Design the inner link of a SCARA robot, 325 mm between vertical axes. Datum: shoulder axis, underside z = 0.

Shoulder: from below, a reducer ring Ø110 with a recess Ø86 and twelve M4 screws on Ø102, sealed by an 89 × 1.5 O-ring.

Elbow: a reducer on a face at z = 39.5, spigot Ø70, sixteen M3 threads on Ø62, screwed from below, with a 52 × 1.5 O-ring. Its Ø90 ring turns above z = 48.5. A motor screw on the axis must be reachable through a sealed M24 × 1.5 plug. An M12 stop screw stands on top, 60 mm from the elbow toward the shoulder, and takes 930 N sideways.

A fixed Ø44 post, 106 mm from the shoulder axis and up to z = 32, comes within 48° of the link's centreline.

The elbow carries 157 N and 28 N m. A 2 mm sheet closes the underside with seven M3 screws. Dry rooms; 600 a year.

Stiffness matters here, not strength, so the link is a deep shell: 47 mm high, open below, with an 8 mm roof and three 7 mm ribs in zigzag. At the first bay about 63 N m acts on a section modulus near 11,000 mm³, some 6 MPa.

At 600 a year I cast it in sand, in A356. The flanks have 1° of draft and the pockets 2°. Seats, threads, the sheet's recess and a cross of shallow grooves on top are milled.

The shoulder end has a radius of 57 mm, the elbow end 50.5 mm. The flank tapers between them because of the post: a straight flank at 57 mm would leave it less than 0.2 mm, and the taper leaves about 4.5 mm.

A 2 mm spigot centres the shoulder reducer. At the elbow a 12.5 mm web carries the other one, with the plug's thread in its middle. The M12 thread goes 23 mm into solid metal between the last bay and the elbow's pocket.

CAD program (build123d, mm):

```python
"""Inner arm, drawn about the shoulder axis at its height above the floor: the underside, z = 0 in the brief, is at z = 172 here. The elbow lies toward -X."""

import math
from collections import namedtuple
from build123d import *

INNER_LINK = 325
PITCH = {3: 0.5, 4: 0.7, 5: 0.8, 6: 1, 12: 1.75}
CLEAR = {3: 3.4, 4: 4.5, 5: 5.5, 6: 6.6}
COUNTERBORE = {3: 6, 4: 8, 5: 10}
PILOT_PLAY = 0.02
SPIGOT = 2
LEAD_IN = 0.5
EDGE_BREAK = 1
SHEET = 2
GROOVE_WIDTH = 2
GROOVE_DEPTH = 1.15
Gear = namedtuple("Gear", "ring spline cup length step recess ring_circle ring_start spline_circle screw spline_seal ring_seal")
GEAR_25 = Gear(110, 85, 64, 34, 12, 86, 102, 15, 77, 4, 66, 89)
GEAR_20 = Gear(90, 70, 51, 29, 8.5, 72, 84, 0, 62, 3, 52, 74)
ARM_Z, ARM_TOP, SHOULDER_R, ELBOW_R, ARM_TAPER, ARM_EDGE = 172, 219, 57, 50.5, 3.8, 2
ARM_DRAFT = 1  # the flanks lean in toward the underside
SCALLOP_X, SCALLOP_Y, SCALLOP_DEPTH, CROSS_X, CROSS_GROOVE = (-84, -243), 30, 1.5, (-132, -187), 3
ARM_POCKET_X, ARM_POCKET_Y, ARM_ROOF, ARM_RIB = (-72, -252), 38, 8, 7
SHOULDER_POCKET, ELBOW_POCKET, ELBOW_WEB = 70, 76, 12.5
PORT_D = 24
PORT_SPOT = 34
BELLY_END, BELLY_R, RING_THREAD, SHEET_THREAD = -64, 46.5, 12, 7.5
BELLY_SCREWS = [(x, y) for x in (-80, -175, -270) for y in (-42, 42)] + [(-INNER_LINK - 42, 0)]
J2_GEAR_Z = 211.5
J2_STOP_R = 60
STOP_BOLT = 12
STOP_THREAD = 23
UP = (Align.CENTER, Align.CENTER, Align.MIN)
CENTRE = [(0, 0)]
ELBOW = [(-INNER_LINK, 0)]


def tan(angle):
    return math.tan(math.radians(angle))


def polar(r, angle, centre=(0, 0)):
    return centre[0] + r * math.cos(math.radians(angle)), centre[1] + r * math.sin(math.radians(angle))


def bolt_circle(d, count, start=0, centre=(0, 0)):
    return [polar(d / 2, start + 360 * k / count, centre) for k in range(count)]


def rod(d, z0, z1, at=CENTRE, mode=Mode.ADD):
    with Locations(*[(x, y, min(z0, z1)) for x, y in at]):
        Cylinder(d / 2, abs(z1 - z0), align=UP, mode=mode)


def hole(d, z0, z1, at=CENTRE):
    rod(d, z0, z1, at, Mode.SUBTRACT)


def tapped(size, z, depth, at):
    """Blind threads from the face at z, drilled three pitches deeper; a negative depth goes down."""
    hole(size, z, z + depth, at)
    hole(size - PITCH[size], z, z + depth + math.copysign(3 * PITCH[size], depth), at)


def lead_in(d, z, way, at=CENTRE):
    """Chamfers the mouth of a bore that runs from z up (1) or down (-1)."""
    with Locations(*[Pos(x, y, z) * Rot(90 - 90 * way, 0, 0) for x, y in at]):
        Cone(d / 2 + LEAD_IN, d / 2, LEAD_IN, align=UP, mode=Mode.SUBTRACT)


def annulus(inner, outer, z0, z1, centre=(0, 0), mode=Mode.SUBTRACT):
    with BuildSketch(Plane.XY.offset(min(z0, z1))) as ring:
        with Locations(centre):
            Circle(outer / 2)
            Circle(inner / 2, mode=Mode.SUBTRACT)
    extrude(ring.sketch, abs(z1 - z0), mode=mode)


def seal_groove(bore, z, way, centre=(0, 0)):
    annulus(bore - 0.2, bore - 0.2 + 2 * GROOVE_WIDTH, z, z + way * GROOVE_DEPTH, centre)


def lathe(profile, mode=Mode.ADD, x=0):
    """Revolves (diameter, z) corners about an upright axis."""
    with BuildSketch(Plane.XZ) as section:
        Polygon(*[(x + d / 2, z) for d, z in profile], align=None)
    revolve(section.sketch, Axis((x, 0, 0), (0, 0, 1)), mode=mode)


def at_height(sketch, z):
    return sketch.moved(Location((0, 0, z)))


def hanging(plan, top, bottom, angle):
    """A boss that narrows downward from its plan."""
    with BuildPart() as boss:
        extrude(at_height(plan, top), top - bottom, dir=(0, 0, -1))
        draft(boss.faces().filter_by(Plane.XY, reverse=True), Plane.XY.offset(top), -angle)
    return boss.part


def ring_screws(gear):
    return bolt_circle(gear.ring_circle, 12, gear.ring_start)


def spline_screws(gear, centre=(0, 0)):
    return bolt_circle(gear.spline_circle, 16, 11.25, centre)


J1_RING_SCREWS = ring_screws(GEAR_25)
J2_SPLINE_SCREWS = spline_screws(GEAR_20, ELBOW[0])
J2_STOP = [(J2_STOP_R - INNER_LINK, 0)]


def d_shape(r, rear):
    with BuildSketch() as plan:
        Circle(r)
        Rectangle(rear, 2 * r, align=(Align.MIN, Align.CENTER))
    return plan.sketch


def inner_arm_plan(grow=0):
    r, half = SHOULDER_R + grow, ELBOW_R + grow
    x, y = polar(r, 90 + ARM_TAPER)
    kink = x - (y - half) / tan(ARM_TAPER)
    with BuildSketch() as plan:
        with BuildLine():
            ThreePointArc((x, -y), (r, 0), (x, y))
            Polyline((x, y), (kink, half), (-INNER_LINK, half))
            ThreePointArc((-INNER_LINK, half), (-INNER_LINK - half, 0), (-INNER_LINK, -half))
            Polyline((-INNER_LINK, -half), (kink, -half), (x, -y))
        make_face()
        fillet([v for v in plan.vertices() if abs(v.X - kink) < 0.01], 200 - grow)
    return plan.sketch


def pocket(sketch, z0, z1, angle, corner=3):
    """The sand that forms a pocket from z0 to its floor at z1."""
    with BuildPart() as sand:
        for face in sketch.faces():
            with BuildPart() as bay:
                extrude(at_height(face, z0), abs(z1 - z0), dir=(0, 0, z1 - z0))
                draft(bay.faces().filter_by(Plane.XY, reverse=True), Plane.XY.offset(z0), math.copysign(angle, z1 - z0))
                fillet(bay.faces().sort_by(Axis.Z, reverse=z1 > z0)[0].edges(), corner)
    return sand.part


def disc(d, centre=(0, 0)):
    with BuildSketch() as circle:
        with Locations(centre):
            Circle(d / 2)
    return circle.sketch


def inner_arm_bays():
    """Pockets between zigzag ribs."""
    x0, x1 = ARM_POCKET_X
    nodes = [(x0 + (x1 - x0) * k / 3, (ARM_POCKET_Y + 3) * (-1) ** k) for k in range(4)]
    with BuildSketch() as bays:
        with Locations(((x0 + x1) / 2, 0)):
            Rectangle(x0 - x1, 2 * ARM_POCKET_Y)
        for a, b in zip(nodes, nodes[1:]):
            SlotCenterPoint(((a[0] + b[0]) / 2, 0), b, ARM_RIB, mode=Mode.SUBTRACT)
        fillet(bays.vertices(), 6)
    return bays.sketch


def inner_arm_casting(stock=0):
    """Widest at the top; stock lies on the underside."""
    with BuildPart() as arm:
        add(hanging(inner_arm_plan(), ARM_TOP, ARM_Z - stock, ARM_DRAFT))
        fillet(arm.edges().group_by(Axis.Z)[-1], ARM_EDGE)
        for side in (-1, 1):
            with BuildSketch(Plane.XY.offset(ARM_TOP - SCALLOP_DEPTH)):
                x0, x1 = SCALLOP_X
                Polygon(*[(x, side * y) for x, y in [(x0, SCALLOP_Y), (x0 + 36, SCALLOP_Y + 30), (x1 - 36, SCALLOP_Y + 30), (x1, SCALLOP_Y)][::side]], align=None)
            extrude(amount=2 * SCALLOP_DEPTH, taper=-10, mode=Mode.SUBTRACT)
        add(pocket(inner_arm_bays(), ARM_Z - 4, ARM_TOP - ARM_ROOF, 2), mode=Mode.SUBTRACT)
        add(pocket(disc(ELBOW_POCKET, ELBOW[0]), ARM_Z - 4, J2_GEAR_Z - ELBOW_WEB - 1.5, 2, 2), mode=Mode.SUBTRACT)
    return arm.part


def shoulder_pocket():
    return pocket(disc(SHOULDER_POCKET), ARM_Z - 6, ARM_TOP - ARM_ROOF, 2, 5)


def belly_plan(grow=0):
    with BuildSketch() as plan:
        with Locations(ELBOW[0]):
            add(d_shape(BELLY_R + grow, INNER_LINK + BELLY_END + grow))
        fillet(plan.vertices().group_by(Axis.X)[-1], 11 + grow)
    return plan.sketch


CROSS = [((CROSS_X[0], side * (SCALLOP_Y + 3)), (CROSS_X[1], -side * (SCALLOP_Y + 3))) for side in (-1, 1)]


def spigot(gear, z):
    """Hangs from the face at z, and centres a reducer's outer ring."""
    d = gear.recess - PILOT_PLAY
    lathe([(0, z), (0, z - SPIGOT), (d - 2 * LEAD_IN, z - SPIGOT), (d, z - SPIGOT + LEAD_IN), (d, z)])


with BuildPart() as arm:
    add(inner_arm_casting())
    chamfer(arm.faces().sort_by(Axis.Z)[0].outer_wire().edges(), EDGE_BREAK)
    spigot(GEAR_25, ARM_Z)
    add(shoulder_pocket(), mode=Mode.SUBTRACT)
    seal_groove(GEAR_25.ring_seal, ARM_Z, 1)
    tapped(4, ARM_Z, RING_THREAD, J1_RING_SCREWS)
    extrude(at_height(belly_plan(), ARM_Z), SHEET, mode=Mode.SUBTRACT)
    tapped(3, ARM_Z + SHEET, SHEET_THREAD, BELLY_SCREWS)
    hole(GEAR_20.spline, J2_GEAR_Z, ARM_TOP, ELBOW)
    lead_in(GEAR_20.spline, ARM_TOP, -1, ELBOW)
    seal_groove(GEAR_20.spline_seal, J2_GEAR_Z, -1, ELBOW[0])
    hole(CLEAR[3], J2_GEAR_Z, J2_GEAR_Z - ELBOW_WEB, J2_SPLINE_SCREWS)
    hole(COUNTERBORE[3], J2_GEAR_Z - ELBOW_WEB, J2_GEAR_Z - ELBOW_WEB - 2, J2_SPLINE_SCREWS)
    hole(PORT_D, J2_GEAR_Z, J2_GEAR_Z - ELBOW_WEB, ELBOW)
    hole(PORT_SPOT, J2_GEAR_Z - ELBOW_WEB, J2_GEAR_Z - ELBOW_WEB - 2, ELBOW)
    tapped(STOP_BOLT, ARM_TOP, -STOP_THREAD, J2_STOP)
    with BuildSketch(Plane.XY.offset(ARM_TOP)):
        for a, b in CROSS:
            SlotCenterPoint((sum(CROSS_X) / 2, 0), b, CROSS_GROOVE)
    extrude(amount=-SCALLOP_DEPTH, mode=Mode.SUBTRACT)

result = arm.part
```
